Job: the fixed foot of a clamp spring in a board conveyor. A compression spring stands on it, guided by a steel pin, and pushes a lift bar up. There are two on each of two facing rails; 600 a year.

Datum: the rail's inner face, x toward the lane, z = 0 at the spring's foot.
- The rail is a 12 mm aluminium plate with clearance holes for M5 at y = ±10, z = -10. The M5 x 20 screws come from its outer side.
- The spring is 13 mm outside, on an axis at x = 20, and presses down with up to 44 N.
- The pin is 8 mm in diameter and 90 long. It must stand square and firm, with 71 mm of it above z = 0.
- At the narrowest lane the opposite rail's face is 57 mm away and carries the same piece, so stay within x = 28.

Indoors, dry.

A bent bracket would hold the pin in only a few millimetres of sheet. A solid block gives it a long seat, so I saw one from 6061 flat bar, 27 x 32 x 20 mm, and make all the holes in jigs.

The pin has 90 - 71 = 19 mm below the spring's foot. With a height of 20 mm its whole lower end is held in a reamed 8 mm hole, more than twice its diameter.

The spring reaches out to x = 26.5, so 27 mm of depth carries its full end coil. Two blocks facing each other at the narrowest lane leave 57 - 54 = 3 mm.

Two M5 blind threads in the back take the 8 mm of screw that comes through the rail. The spring's 44 N at 20 mm tries to tip the block about its lower edge, 10 mm below the screws: 88 N, shared by two. The 32 mm width leaves 6 mm beyond each screw's axis.

CAD program (OpenSCAD, mm):

```openscad
// Pin block.

$fn = 96;

LIFT_GUIDE_TOP = 13;  // size 12 miniature ball rail
BAR_T = 14;
PIN_D = 8;
PIN_BLOCK = [27, 32, 20];
M5_PITCH = 0.8;
LEAD_IN = 0.4;
eps = 0.01;

BAR_X = LIFT_GUIDE_TOP;
PIN_X = BAR_X + BAR_T / 2;
PIN_BLOCK_HOLES = [-10, 10];

// Holes go down from a face at z = 0.
module drill(d, depth) {
    translate([0, 0, -depth])
        cylinder(d = d, h = depth + eps);
}

// Hole to H7, with a lead-in.
module ream(d, depth) {
    drill(d, depth);
    translate([0, 0, -2 * LEAD_IN])
        cylinder(r1 = d / 2 - LEAD_IN, r2 = d / 2 + LEAD_IN + eps, h = 2 * LEAD_IN + eps);
}

module tap_blind(size, pitch, depth) {
    drill(size, depth);
    drill(size - pitch, depth + 2 * pitch);
}

module pin_block() {
    depth = PIN_BLOCK[0];
    width = PIN_BLOCK[1];
    height = PIN_BLOCK[2];

    difference() {
        translate([0, -width / 2, -height])
            cube([depth, width, height]);

        translate([PIN_X, 0, 0])
            ream(PIN_D, height + eps);

        for (y = PIN_BLOCK_HOLES)
            translate([0, y, -height / 2])
                rotate([0, -90, 0])
                    tap_blind(5, M5_PITCH, 11);
    }
}

pin_block();
```
